The rear of a flat-pack cabinet is closed by two equal sheets, side by side, which also keep the frame square. Design the sheet.

Positions are from the cabinet's centreline and the foot of its sides:
- rear edge of each side: 268 to 280 mm out from the centreline
- rear edges of base and top: heights 70 to 82 and 1,678 to 1,690
- at the centreline, an upright joining strip with a 1.5 mm web and, on each side of it, a slot 3 mm wide and 6.75 mm deep
- nails 20 mm long, 273 mm out along the side, at heights 77 and 1,683 along base and top, and one at 1,130 into a fixed shelf
- no edge may show beyond the frame
- the sheet travels in a carton at most 400 mm wide

60,000 sheets a year, for damp indoor rooms.

A sheet 2.5 mm thick enters the 3 mm slot with 0.5 mm to spare and leaves 17.5 mm of each nail in the frame. I choose thin MDF with a melamine face, in the moisture-resistant grade (MDF.H to EN 622-5), because plain MDF swells in damp rooms and the sawn edges are bare. Nailed along three edges it works in shear, where even a thin sheet is stiff.

The width is 276 mm. Set 1 mm off the centreline, the sheet goes 6.5 mm into the strip's slot and ends 277 mm out. It then laps the side by 9 mm, stays 3 mm inside its outer face and leaves 4 mm outside the nail line.

At 1,616 mm long it runs from height 72 to 1,688, laps base and top by 10 mm each and stops 2 mm short of the frame's upper end. The nails there are 5 mm from its edge. The nails pierce it as they are driven, so it needs no holes: it is a plain sawn rectangle that fits either half.

The part in CadQuery (millimetres):

```python
"""Back. The origin is a lower corner of the sheet, at height 72 in the cabinet; X runs up the cabinet, Y across it, and z = 0 is the rear face."""

import cadquery as cq

BACK_L = 1616
BACK_W = 276
BACK_T = 2.5

# a board lies flat, its upper face at z = 0
result = cq.Workplane("XY").rect(BACK_L, BACK_W, centered=False).extrude(-BACK_T)
```
